Each front lift rotor of a drone stands out ahead of the wing on a slender member that also houses its speed controller. Distances in mm run from the rotor's axis along the member.

- Rotor end: a spigot 17.8 across, from 27.5 to 47.5, with M3 threads underneath at 33.5 and 42.5.
- Wing end: a spigot 17.7 across, from 187 to 209, where its shoulder stands. A 2 mm dowel at 198, underneath, sets the angle.
- The controller sits on an 18 mm round seat, held by an M3 screw from below at 67.5. Its heat must leave through this part.
- Outside width: 23 at most.
- Load: 32 N upward at the rotor's axis. The rotor must stay upright.
- Rain can get in.
- 120 a year.

Heat and stiffness both point to metal here. The arm is 6061-T6 tube, 20 mm outside and 18 mm inside, sawn to 181 mm and drilled in a jig. It takes both spigots and passes the controller's heat straight into the rotor's wash, where a carbon tube would hold it in.

The tube has 270 mm³ of section modulus. At the drain hole, 184 mm from the rotor's axis, 32 N makes 5.9 N m, or 22 MPa. Even three times that at the hole's edge is far below the yield point of about 275 MPa. The rotor's axis rises about 0.4 mm as the arm bends.

All holes lie in one line underneath, so one jig position drills them. The dowel's hole is 2.05 mm and the first rotor screw's 3.1 mm; these two keep the rotor upright. The other screws have 3.4 mm, so they can't fight them. The 2 mm drain lets rain out just ahead of the wing's spigot.

The part in build123d (millimetres):

```python
"""Front arm, along x from its rotor end, which lies 28 mm from the rotor's axis; z is up."""

from build123d import *

BOOM_D = 20
ARM_BORE = 18
ROTOR_X = (141, 741)
PYLON_X = (362, 596)
COLLAR_L = 12
COLLAR_SEAT = 22
DOWEL_HOLE = 2.05
CLOSE_M3 = 3.1
CUP_PAD, CUP_NECK = (27.5, 23), 28  # the flat that the spigot stands on, and its width; the arm's end stays clear of it
CUP_SPIGOT = 20
CUP_SCREWS = (33.5, 42.5)
CLEAR_M3, ARM_DRAIN = 3.4, 2
LIFT_ESC = (34, 13, 5)
DOWN = (Align.CENTER, Align.CENTER, Align.MAX)
CUT = Mode.SUBTRACT
ESC_X = CUP_PAD[0] + CUP_SPIGOT + 3 + LIFT_ESC[0] / 2
ARM_L = [abs(x - end) - CUP_NECK - COLLAR_L for x, end in zip(ROTOR_X, PYLON_X)]


def arm_holes(length):
    """Place and size of the holes under an arm: for the rotor spigot's screws, of which the first alone fits closely, for the controller seat's, a drain, and for the wing spigot's dowel."""
    screws = zip((*CUP_SCREWS, ESC_X), (CLOSE_M3, CLEAR_M3, CLEAR_M3))
    return [*((x - CUP_NECK, d) for x, d in screws), (length - COLLAR_SEAT - 3, ARM_DRAIN), (length - COLLAR_SEAT / 2, DOWEL_HOLE)]


length = ARM_L[0]

with BuildPart() as arm:
    with BuildSketch(Plane.YZ):
        Circle(BOOM_D / 2)
        Circle(ARM_BORE / 2, mode=CUT)
    extrude(amount=length)
    for x, d in arm_holes(length):
        with Locations((x, 0, 0)):
            Cylinder(d / 2, BOOM_D, align=DOWN, mode=CUT)

result = arm.part
```
